When a car's steering reaches full lock, a peg on a suspension link meets a steel plate on the knuckle and ends the movement. We need that peg. It screws into an aluminium link through a flat seat about 30 mm across, with an M10 x 1.5 thread tapped 19 mm deep. The plate meets it 53 mm out from the seat. The push is 5,000 N; for the worst case take it as square across the peg. The contact slides a little as the suspension moves. It lives in road spray, must be easy to tighten with a normal spanner, and 40,000 are needed a year.

Bending settles this one. The shank is 15 mm thick, 331 mm³ in section modulus. From the contact to the top of the hexagon is 41 mm, so 5,000 N gives 5,000 × 41 / 331 = 620 MPa. That needs a hardened bolt steel: 23MnB4 at 32 HRC, good for about 1,000 MPa.

The M10 thread couldn't take the moment alone. A 27 mm collar bears on the link's seat and gives the thread a 13.5 mm lever to hold against, and it spreads the load on the aluminium. A 17 mm hexagon stands on the collar for the spanner.

The peg stands 60 mm out from the seat, 76 mm long with its thread, and has a 7 mm radius at its tip, so the plate meets a round surface and not an edge. The thread goes in 16 mm and stops short of the hole's end. At this volume it is cold headed with its hexagon, and the thread is rolled. Steel that was only blackened would rust in road spray and eat at the aluminium round it, so the peg gets a zinc flake coat, about 8 µm thick, after hardening and before it is fitted. The coat adds four times its thickness to the thread's pitch diameter, about 0.03 mm, and the clearance of a normal 6g thread takes that up. The plate will rub the coat away where it meets the peg, but that is 53 mm out from the aluminium and rust there stays on the surface.

The model, in CadQuery:

```python
"""Stop peg. Sizes are before the zinc flake coat, about 0.008 mm thick."""

import math

import cadquery as cq

PEG_THREAD = 16
PEG_R = 7.5
PEG_LENGTH = 60

RIM_R = 0.5
slope = math.atan2(13.5 - 10, 3.5 - 2.5)
setback = RIM_R * math.tan(slope / 2)

body = (
    cq.Workplane("XZ")
    .moveTo(0, -PEG_THREAD)
    .lineTo(4.2, -PEG_THREAD)
    .lineTo(5, 1 - PEG_THREAD)
    .lineTo(5, 0)
    .lineTo(13.5 - RIM_R, 0)
    .tangentArcPoint((13.5, RIM_R), relative=False)
    .lineTo(13.5, 2.5 - setback)
    .tangentArcPoint(
        (13.5 - setback * math.sin(slope), 2.5 + setback * math.cos(slope)),
        relative=False,
    )
    .lineTo(10, 3.5)
    .lineTo(PEG_R, 3.5)
    .lineTo(PEG_R, PEG_LENGTH - (PEG_R - 0.5))
    .tangentArcPoint((0.5, PEG_LENGTH), relative=False)
    .lineTo(0, PEG_LENGTH)
    .close()
    .revolve(360, (0, 0, 0), (0, 1, 0))
)

hexagon = (
    cq.Workplane("XY")
    .workplane(offset=2)
    .polygon(6, 2 * 8.5 / math.cos(math.pi / 6))
    .extrude(10)
)

result = body.union(hexagon)
```
